Needed: 500,000 hinged covers a year for a box of pipette tips. Users open it with one thumb and must see the tips through it. Datum: centre of its rim plane, front at −y, in mm.
- Base rim: 119×82 outside, corner radius 6.5, top at z=3.5.
- Tip tops reach z=18. A tab inside the front centre, 19.5 wide, reaches z=8.3.
- Hinge pegs, 3 in diameter, stand 2 out of both sides of 1.5-thick lugs at x=±47.5; axis y=44.7, z=−4.5. It goes on without tools.
- At 105° its rear wall lands on the lugs, 8.5 from the axis; expect 5 N at the front edge.
- A catch nose on the base: front centre, 7 wide, z=−3.1 to −0.1, reaching y=−43.
- The next box stands on top, on corner feet 116×79 overall; four boxes weigh 6 N.
- It is steamed shut at 121 °C.

Clear PP stands the steam and shows the tips, and injection moulding forms the hinge and catch in one piece. Walls are 1.2 mm with 1.5° of draft. The ceiling, at 20.8 mm, clears the tips by 2.8 mm, so in an upturned box they slip no further than that.

Four forks clip over the pegs. Their bore is 3.25 mm and the throat 2.5 mm, so a slit front jaw springs 0.5 mm once. At the stop, 5 N becomes 5 x 89 / 8.5 = 52 N at the pegs. It acts across the throats, into rear jaws made deep for it.

The front tongue has an 8 x 3.1 mm window for the nose and a 3.5 mm lip for the thumb. Slides form these and the forks' keyholes.

Ribs at x = ±45 land on the base's rim and carry the stack. The middle ones stop short, above the tab. Corner rims 2 mm high hold the next box's feet with 0.3 mm of play. The gate sits in a central dimple, below the face the feet stand on.

CAD program (CadQuery, mm):

```python
"""Lid."""

from math import atan, degrees, radians, sqrt, tan

import cadquery as cq

PITCH = 9
DRAFT, FINE_DRAFT, ROOT_R = 1.5, 0.6, 0.4
LEAN = tan(radians(DRAFT))
BASE_L = 119
BASE_W = 82
BASE_H = 66
BASE_R = 6.5
SHOULDER = 58  # above the base's underside; carries the deck, the plate that holds the tips. The base is widest here
PIVOT_Y = 44.7
PIVOT_Z = SHOULDER
PEG_D = 3
PEG_PLAY = 0.25
LUG_X = 47.5
FORK_GAP, FORK_T, FORK_R, FORK_BACK, FORK_RISE = 2.1, 1.5, 3.1, 7.5, 21  # a fork stands on each side of a lug
THROAT, FORK_MOUTH, SLIT_W, SLIT_H = 2.5, 3.4, 1.2, 4.2  # the front jaw springs once, as the lid is clipped on
LID_WALL, LID_PLAY, LID_H, LID_LAP = 1.2, 0.3, 22, 3.5
LID_L, LID_W = (size + 2 * (LID_PLAY + LID_WALL) for size in (BASE_L, BASE_W))
BEVEL_W, BEVEL_H = 0.4, 1.2  # leads the rim and the tongue over the base
LID_R, LID_Z = BASE_R + LID_PLAY + LID_WALL, BASE_H - LID_LAP
LID_RIB_X, LID_RIB_T, LID_RIB_DEPTH = 5 * PITCH, 0.7, 2.5
STACK_H, STACK_X, STACK_Y = 2, 45.5, 26  # corner rims that locate the next box
STACK_PLAY, STACK_SLOPE = 0.3, 30  # round its feet
DIMPLE_D, DIMPLE_H = 5, 0.6  # the gate's seat
PLAQUE_L, PLAQUE_W, PLAQUE_R, PLAQUE_DEPTH, PLAQUE_AT = 67, 21, 3, 0.1, (-16, 26)
TONGUE_L, TONGUE_END, TONGUE_H, WINDOW_L, WINDOW_H = 17, 12, 5.5, 8, 3.1  # it springs out with the front wall
LIP_OUT, LIP_H = 3.5, 1.2
DECK_H = 6.8
TAB_H = 6


def rounded(length, width, radius, inset=0):
    """A rounded rectangle."""
    return cq.Sketch().rect(length - 2 * inset, width - 2 * inset).vertices().fillet(radius - inset)


def blade(at, length, width, height):
    """A thin block that is drafted both ways from the parting."""
    return cq.Workplane("XY", origin=at).rect(length, width).extrude(height, taper=FINE_DRAFT).mirror("XY", union=True)


def dome(d, height):
    """A shallow cap that stands on z = 0."""
    ball = (d**2 / 4 + height**2) / (2 * height)
    above = cq.Workplane("XY").box(2 * d, 2 * d, d, centered=(True, True, False))
    return cq.Workplane("XZ", origin=(0, 0, height - ball)).sphere(ball).intersect(above)


def keyhole():
    """A fork's bore, its throat, and the slit that frees its front jaw."""
    bore = (PEG_D + PEG_PLAY) / 2
    return (
        cq.Workplane("YZ", origin=(0, PIVOT_Y, PIVOT_Z - LID_Z))
        .circle(bore)
        .extrude(BASE_L / 2)
        .polyline([(-FORK_MOUTH / 2, -FORK_R), (FORK_MOUTH / 2, -FORK_R), (THROAT / 2, -bore), (THROAT / 2, 0), (-THROAT / 2, 0), (-THROAT / 2, -bore)])
        .close()
        .extrude(BASE_L / 2)
        .pushPoints([(SLIT_W / 2 - bore, SLIT_H / 2)])
        .slot2D(SLIT_H, SLIT_W, 90)
        .extrude(BASE_L / 2)
    )


def make_fork(x):
    """A right-hand hinge arm. The thin front jaw springs over the peg; the deep rear one bears the load at the stop."""
    y, z, wall = PIVOT_Y, PIVOT_Z - LID_Z, LID_W / 2 - LID_WALL / 2
    jaw = (y + FORK_R * sqrt(0.5), z - FORK_R * sqrt(0.5))
    return (
        cq.Workplane("YZ")
        .polyline([(y - FORK_R, z), jaw, (y + FORK_BACK, 0), (wall - FORK_RISE * LEAN, FORK_RISE), (y - FORK_R - 0.1, BEVEL_H)])
        .close()
        .extrude(BASE_L / 2)
        .edges("|X and >Y")
        .fillet(FORK_R)
        .union(cq.Workplane("YZ", origin=(0, y, z)).circle(FORK_R).extrude(BASE_L / 2))
        .cut(keyhole())
        .intersect(blade((x, y, 0), FORK_T, 30, FORK_RISE))
    )


ceiling, tab_top = LID_H - LID_WALL, SHOULDER + DECK_H + TAB_H - LID_Z
lid = cq.Workplane("XY").placeSketch(rounded(LID_L, LID_W, LID_R)).extrude(LID_H + STACK_H, taper=DRAFT)
cavity = (
    cq.Workplane("XY")
    .placeSketch(rounded(LID_L, LID_W, LID_R, LID_WALL))
    .extrude(ceiling, taper=DRAFT)
    .faces(">Z")
    .edges()
    .fillet(ROOT_R)
)
# the bevel runs on into the cavity
bevel = (
    cq.Workplane("XY")
    .placeSketch(rounded(LID_L, LID_W, LID_R, LID_WALL - BEVEL_W))
    .extrude(2 * BEVEL_H, taper=degrees(atan(BEVEL_W / BEVEL_H + LEAN)))
)
lid = lid.cut(cavity).cut(bevel)

# corner rims
inset = SHOULDER * LEAN - STACK_PLAY
seat = rounded(BASE_L, BASE_W, BASE_R, inset)
mouth = rounded(BASE_L, BASE_W, BASE_R, inset - STACK_H * tan(radians(STACK_SLOPE)))
lid = lid.cut(
    cq.Workplane("XY", origin=(0, 0, LID_H))
    .placeSketch(seat, mouth.moved(cq.Location(cq.Vector(0, 0, STACK_H))))
    .loft(ruled=True)
)
for plane, half in (("XZ", STACK_X), ("YZ", STACK_Y)):
    lid = lid.cut(
        cq.Workplane(plane)
        .polyline([(-half, LID_H), (half, LID_H), (half + STACK_H, LID_H + STACK_H), (-half - STACK_H, LID_H + STACK_H)])
        .close()
        .extrude(LID_L, both=True)
    )

# ribs land on the base's rim; the middle ones end above the deck's tab
for x in (-LID_RIB_X, 0, LID_RIB_X):
    for side in (-1, 1):
        low = tab_top + LID_PLAY if x == 0 else LID_LAP
        growth = 2 * (ceiling - low) * tan(radians(FINE_DRAFT))
        lid = lid.union(
            cq.Workplane("XY", origin=(x, side * (LID_W / 2 - LID_WALL - LID_RIB_DEPTH / 2), low))
            .rect(LID_RIB_T, LID_RIB_DEPTH)
            .workplane(offset=ceiling - low)
            .rect(LID_RIB_T + growth, LID_RIB_DEPTH + growth)
            .loft(ruled=True)
        )

# central dimple and plaque
dimple = dome(DIMPLE_D, DIMPLE_H).rotate((0, 0, 0), (1, 0, 0), 180)
lid = lid.union(dimple.translate((0, 0, ceiling))).cut(dimple.translate((0, 0, LID_H)))
lid = lid.cut(
    cq.Workplane("XY", origin=(*PLAQUE_AT, LID_H - PLAQUE_DEPTH))
    .placeSketch(rounded(PLAQUE_L, PLAQUE_W, PLAQUE_R))
    .extrude(PLAQUE_DEPTH)
)

# catch tongue, with a window for the nose and a lip for the thumb
front = -LID_W / 2
end = front - TONGUE_H * LEAN
inside = [(end + LID_WALL - BEVEL_W, -TONGUE_H), (end + LID_WALL + BEVEL_H * LEAN, BEVEL_H - TONGUE_H), (front + LID_WALL + BEVEL_H * LEAN, BEVEL_H)]
tongue = (
    cq.Workplane("XZ")
    .polyline([(-TONGUE_L / 2, 0), (-TONGUE_END / 2, -TONGUE_H), (TONGUE_END / 2, -TONGUE_H), (TONGUE_L / 2, 0), (TONGUE_L / 2, BEVEL_H), (-TONGUE_L / 2, BEVEL_H)])
    .close()
    .moveTo(0, -WINDOW_H / 2)
    .rect(WINDOW_L, WINDOW_H)
    .extrude(LID_W)
)
lid = lid.union(
    cq.Workplane("YZ")
    .polyline([(front + BEVEL_H * LEAN, BEVEL_H), (end + LIP_H * LEAN, LIP_H - TONGUE_H), (end - LIP_OUT, LIP_H - TONGUE_H), (end - LIP_OUT, -TONGUE_H), *inside])
    .close()
    .extrude(TONGUE_L, both=True)
    .intersect(tongue)
)

for side in (-1, 1):
    fork = make_fork(LUG_X + side * (FORK_GAP + FORK_T) / 2)
    lid = lid.union(fork).union(fork.mirror("YZ"))

result = lid
```
